This panel closes the back of a small tracked inspection robot's welded steel hull, and carries its controls where a person standing behind can read them. Measured from the top of the hull's floor and the outer rear face, it fits between side walls 207 mm apart, which are folded up from the floor with a 1.5 mm inner radius and will be cut to its profile. It ends level with the deck at 103.5 mm, where a hatch begins 72 mm ahead; the hatch's gasket needs a flat strip from 66 to 70 mm. It takes a 16 mm push button, a battery meter (58.5 × 28.5 cutout, 61 × 33 bezel), an M20 charging socket with a 26 mm flange, and, facing straight back at 44.5 mm height, a tether socket with a 24 mm body and four M3 screws on a 25 mm square. Two 7 mm handle stubs are welded on at 77.5 mm height, 100 mm either side of centre, and share a 500 N pull. It gets splashed; 150 a year.

One blank of 1.5 mm steel makes wall, control panel and deck ledge, so the only seams are those to the hull. It is laser-cut and folded, which needs no tooling at 150 a year, and steel welds readily to the steel hull.

The wall stands upright for 79.5 mm and then leans forward at 28 degrees to the horizontal, so the controls face up and back. The slope is 24 / sin 28° = 51 mm long, which holds the meter's 33 mm bezel clear of both bends. Button and charging socket sit 56 mm either side of the meter, leaving at least 12 mm between flanges.

The upper bend is rolled to 15 mm outside radius. The ledge is flat from about 49 mm, well before the gasket's strip, and runs to 71.7 mm. The tether socket's screw holes are 4.2 mm, for closed clinch nuts that let no water through. The handle stubs reach the panel's welded side edges, which support the thin wall there. The upper half of each stub lies over the lower bend, where the weld has to fill a gap; its strength is to be tested. The bottom corners are cut off to clear the hull's inner bends.

The part in CadQuery (millimetres):

```python
"""Rear panel. x to the robot's right, y forward from the outer rear face, z up from the ground, which lies 63.5 below the top of the hull's floor."""

import math
import cadquery as cq

CLINCH_HOLE = {3: 4.2, 4: 5.4}  # for self-clinching nuts
SHEET = BEND_R = 1.5  # every fold's inner radius is one thickness
HULL_W = 210
BELLY = 62
DECK = 167
WALL_X = HULL_W / 2
INSIDE_X = WALL_X - SHEET
FLOOR = BELLY + SHEET
REAR_TOP, SLOPE, BROW_R = 143, 28, 15  # the slope is rolled over into the deck
SLOPE_RUN = (DECK - REAR_TOP) / math.tan(math.radians(SLOPE))
HATCH_Y = (72, 388)
PANEL_S, PANEL_X = 26, 56
BUTTON_HOLE, CHARGE_HOLE, METER_HOLE = 16.2, 20.2, (58.5, 28.5)
TETHER_Z, TETHER_HOLE, TETHER_SQUARE = 108, 24.2, 25

SLOPE_PLANE = cq.Plane((0, 0, REAR_TOP), (1, 0, 0), (0, -math.sin(math.radians(SLOPE)), math.cos(math.radians(SLOPE))))

# Corners of the folded section, (y, z)
front = HATCH_Y[0] - 0.3
brow = (SLOPE_RUN, DECK)
brow_inner = (SLOPE_RUN + SHEET * math.tan(math.radians(SLOPE / 2)), DECK - SHEET)
fold = (0, REAR_TOP)
fold_inner = (SHEET, REAR_TOP - SHEET * math.tan(math.radians((90 - SLOPE) / 2)))

panel = (
    cq.Workplane("YZ")
    .polyline([(front, DECK), brow, fold, (0, FLOOR), (SHEET, FLOOR), fold_inner, brow_inner, (front, DECK - SHEET)])
    .close()
    .extrude(INSIDE_X, both=True)
)
for corner, radius in (
    (brow, BROW_R),
    (brow_inner, BROW_R - SHEET),
    (fold, BEND_R + SHEET),
    (fold_inner, BEND_R),
):
    panel = panel.edges("|X").edges(cq.selectors.NearestToPointSelector((0, *corner))).fillet(radius)

# The panel's two lower corners, cut off to clear the hull's inner bends.
panel = panel.edges("|Y and <Z").chamfer(BEND_R)

slope_holes = (
    cq.Workplane(SLOPE_PLANE)
    .moveTo(-PANEL_X, PANEL_S)
    .circle(BUTTON_HOLE / 2)
    .moveTo(0, PANEL_S)
    .rect(*METER_HOLE)
    .moveTo(PANEL_X, PANEL_S)
    .circle(CHARGE_HOLE / 2)
    .extrude(-SHEET)
)
tether_holes = (
    cq.Workplane("XZ", origin=(0, 0, TETHER_Z))
    .circle(TETHER_HOLE / 2)
    .rarray(TETHER_SQUARE, TETHER_SQUARE, 2, 2)
    .circle(CLINCH_HOLE[3] / 2)
    .extrude(-SHEET)
)

result = panel.cut(slope_holes).cut(tether_holes)
```
